- Covers the top of a steering pivot on a delivery robot and lets the wheel motor's cable out sideways.
- 800 a year.
- Datum: the pivot's axis, on top of the flat rubber seal under the part.
- The seat is the machined top of a casting, 68 mm across, with two M4 threads 29.5 mm from the axis, on a line square to the cable.
- The pivot's shaft, 25 mm across, and its 38 mm nut rise 5.2 mm above the datum.
- The cable, 6 mm thick, comes up the axis, bends, and leaves with its centre 12.2 mm high. A rubber block on the seal grips it there.
- At full suspension travel a metal deck comes down to about 26 mm above the datum.
- Sun, road salt, hosing (IP66), -20 to 40 °C.

Two heights bound the cap: the cable needs room to bend at 12.2 mm, and the deck comes down to 26 mm. The cap is 22 mm high with a 2 mm wall, so its roof inside is 20 mm up, nearly 5 mm over the cable.

ASA stands the sun without paint, and 800 a year justify a mould. The side tapers by 4° for release, and the crown is rounded at 14 mm.

The mouth is 14 mm wide at its foot and narrows upward. It is open at the bottom, so the cap goes over a cable that is already laid, and pressing it down wedges the rubber block tight.

The screws stand in two wells, so that their heads press low on a 2.5 mm floor right over the seal. The wells are 10 mm wide. Their corners have 1 mm radii against cracking, which still leaves a flat of 8 mm for an M4 head.

CAD program (CadQuery, mm):

```python
"""Knuckle cap. The cable leaves it toward -x."""

import math
import cadquery as cq

CLEAR = {3: 3.4, 4: 4.5, 5: 5.5, 6: 6.6, 8: 9}


def both(points):
    """Points and their mirror images across the centre line."""
    return [(x, side * y) for x, y in points for side in (-1, 1)]


CAST_DRAFT = 2
KNUCKLE_R = 36
KNUCKLE_H = 50
CAP_H, CAP_T, CAP_SCREW_R = 22, 2, 29.5
CAP_FLOOR, CAP_FILLET = 2.5, 1  # under the screws' heads; all corners of their wells
CAP_CABLE_Z = 12.2


def tan(degrees):
    return math.tan(math.radians(degrees))


def cap_wells(inset):
    """The room for the two screws."""
    width = 10 + 2 * inset
    top_width = width + 2 * CAP_H * tan(2)
    well = (
        cq.Workplane("XY", origin=(0, CAP_SCREW_R + 10, 0 if inset else CAP_FLOOR))
        .slot2D(20 + width, width, 90)
        .workplane(offset=CAP_H)
        .slot2D(20 + top_width, top_width, 90)
        .loft(ruled=True)
    )
    if not inset:
        well = well.faces("<Z").edges().fillet(CAP_FILLET)
    return well.mirror("XZ", union=True)


def cap_form(inset):
    r = KNUCKLE_R - KNUCKLE_H * tan(CAST_DRAFT) - inset
    cone = cq.Solid.makeCone(r, r - CAP_H * tan(4), CAP_H - inset)
    form = cq.Workplane(obj=cone).faces(">Z").edges().fillet(14 - inset)
    skin = form.val().Shells()[0]

    def on_well_rim(edge):
        """Whether the edge is where a well breaks through the skin, above the foot."""
        middle = edge.positionAt(0.5)
        return (
            edge.Center().z > 1
            and abs(middle.x) < 8
            and cq.Vertex.makeVertex(*middle.toTuple()).distance(skin) < 1e-3
        )

    return form.cut(cap_wells(inset)).edges().filter(on_well_rim).fillet(CAP_FILLET)


def cap_mouth():
    height = CAP_CABLE_Z + 5.5
    top = 7 - height * tan(90 - 85)
    return (
        cq.Workplane("YZ", origin=(-KNUCKLE_R - 1, 0, 0))
        .polyline([(-7, 0), (7, 0), (top, height), (-top, height)])
        .close()
        .extrude(12)
    )


screw_holes = (
    cq.Workplane("XY")
    .pushPoints(both([(0, CAP_SCREW_R)]))
    .circle(CLEAR[4] / 2)
    .extrude(5)
)

result = cap_form(0).cut(cap_form(CAP_T)).cut(cap_mouth()).cut(screw_holes)
```
